This panel closes the rear end of a drone's flat body and carries its two cooling fans. The body's two plates are 48 mm apart and 224 mm wide. Between them, two posts stand 3 mm inside the plates' ends, each with an M3 thread at mid-height.

Take the middle of the opening as datum, x across and y up. The post threads are at x = ±107, y = 0. The fans are 35 mm square and 10 mm deep, with a 33 mm air bore and M3 holes on a 29 mm square. They sit outside, centred at x = ±68, and weigh 10 g each. Each has a 1.6 mm lead that must enter between the fans, low down, to pass under a tube inside. Expect showers and dust. We need 60 a year.

Two 10 g fans load the panel with about 1 N each in a 10 g landing, so the recess sets the thickness, not strength. Phenolic laminate 3 mm thick finishes flush with the plates. It is drilled and routed from sheet, which suits a flat part with round openings.

The outline is 222 × 47.8 mm, which leaves 0.1 mm above and below, so little air slips past. Two 33 mm bores match the fans and leave 7.4 mm of laminate above and below each. The fan screw holes leave 2.3 mm to the bore, enough for so light a fan.

The lead holes are at x = ±40, y = -15, about 9 mm clear of the fan frames. They are 3.4 mm like the screw holes, so one drill makes every small hole.

The part in build123d (millimetres):

```python
"""Fan panel."""

from collections import namedtuple
from build123d import *

SIDES = (-1, 1)
PITCH = {3: 0.5, 4: 0.7, 5: 0.8, 6: 1.0, 12: 1.5}
CLEAR = {3: 3.4, 4: 4.5, 6: 6.6}
PLATE = 3
BAY_H = 48
POST_X = 107
PANEL_W = 222
FAN_BORE = 33
FAN_PITCH = 29
FAN_X = 68
FAN_LEAD = (40, -15)
Bore = namedtuple("Bore", "at along d depth thread blind", defaults=(False, False))
DOWN = (0, 0, -1)


def shifted(points, dx, dy):
    return [(x + dx, y + dy) for x, y in points]


def through(points, d, thick, thread=False):
    return [Bore((x, y, thick), DOWN, d, thick, thread) for x, y in points]


def drill(holes):
    for d, depth, blind in dict.fromkeys((hole.d, hole.depth, hole.blind) for hole in holes):
        with Locations(*[Plane(hole.at, z_dir=hole.along) for hole in holes if (hole.d, hole.depth, hole.blind) == (d, depth, blind)]):
            Cylinder(d / 2, depth, align=BASED, mode=Mode.SUBTRACT)
            if blind:
                Cylinder((d - PITCH[d]) / 2, depth + 3 * PITCH[d], align=BASED, mode=Mode.SUBTRACT)


BASED = (Align.CENTER, Align.CENTER, Align.MIN)
FAN_BOLTS = [(s * FAN_PITCH / 2, e * FAN_PITCH / 2) for s in SIDES for e in SIDES]
PANEL_HOLES = through([(s * POST_X, 0) for s in SIDES], CLEAR[3], PLATE)
FAN_PANEL_HOLES = PANEL_HOLES + through([p for s in SIDES for p in shifted(FAN_BOLTS, s * FAN_X, 0) + [(s * FAN_LEAD[0], FAN_LEAD[1])]], CLEAR[3], PLATE)

with BuildPart() as part:
    with BuildSketch():
        RectangleRounded(PANEL_W, BAY_H - 0.2, 1)
        with GridLocations(2 * FAN_X, 0, 2, 1):
            Circle(FAN_BORE / 2, mode=Mode.SUBTRACT)
    extrude(amount=PLATE)
    drill(FAN_PANEL_HOLES)

result = part.part
```
